We need the plate under a post of a buoy's instrument mast, by which the mast is bolted to a sheet roof. The post's centre is the datum, and x and y point away from the mast's middle.

The post is 38.1 mm square tube. Two 25.4 mm square rails leave it along −x and −y and are welded down to the foot. The roof has captive M12 nuts at (−45, −100) and (−100, −45), a cable grommet 35 mm across at (−36, −36) and a drain hole at the datum. It ends 27 mm outside the datum in x and y.

A person pulling on the mast puts up to 700 N, up or down, through the post. The post is closed at the top and must be able to drain. Bolts are tightened from above. Sea air, 72 a year.

Both bolts lie inward of the post, so an upward pull tries to bend the foot along the line through them. That line is 102 mm from the post, which makes 72 N·m. In 4.76 mm plate, with the holes taken out, the plate alone would see about 157 MPa. The two rails welded along it take a large part of that, so I go no thicker.

The material is 316, cut by laser and painted with the welded mast. The outline is a square with its inner corner cut off. It reaches 125 mm inward, past both bolts, and 24 mm outward. That leaves 5 mm beside the post for the weld and stays on the roof.

The holes follow the neighbours: 13.5 mm for the M12 bolts, 38 mm to clear the grommet, and 8 mm under the post, through which it vents and drains into the roof's hole.

The part in FreeCAD (millimetres):

```python
"""Mast foot."""

import FreeCAD as App
import Part
from FreeCAD import Vector

MEDIUM = 4.76
ROOF_ROUND = 8
MAST_FOOT, MAST_BOLT, CABLE_WAY, CABLE_WAY_D = (24, 125, 60), (45, 100), 36, 38
POST_DRAIN_D = 8
CLEAR = {3: 3.2, 4: 4.5, 5: 5.5, 6: 6.6, 8: 9, 10: 11, 12: 13.5, 16: 17.5}
MAST_BOLTS = [(-a, -b) for a, b in (MAST_BOLT, MAST_BOLT[::-1])]
bolts = MAST_BOLTS

out, reach, cut = MAST_FOOT
corners = [(out, out), (-reach, out), (-reach, -cut), (-cut, -reach), (out, -reach)]
outline = Part.makePolygon([Vector(x, y, 0) for x, y in corners + corners[:1]])
foot = Part.Face(outline).extrude(Vector(0, 0, MEDIUM))
foot = foot.makeFillet(ROOF_ROUND, [e for e in foot.Edges if e.BoundBox.ZLength > MEDIUM / 2])

holes = [Part.makeCylinder(POST_DRAIN_D / 2, MEDIUM)]
for x, y in bolts:
    holes.append(Part.makeCylinder(CLEAR[12] / 2, MEDIUM, Vector(x, y, 0)))
holes.append(Part.makeCylinder(CABLE_WAY_D / 2, MEDIUM, Vector(-CABLE_WAY, -CABLE_WAY, 0)))
foot = foot.cut(holes)

result = foot
Part.show(result)
```
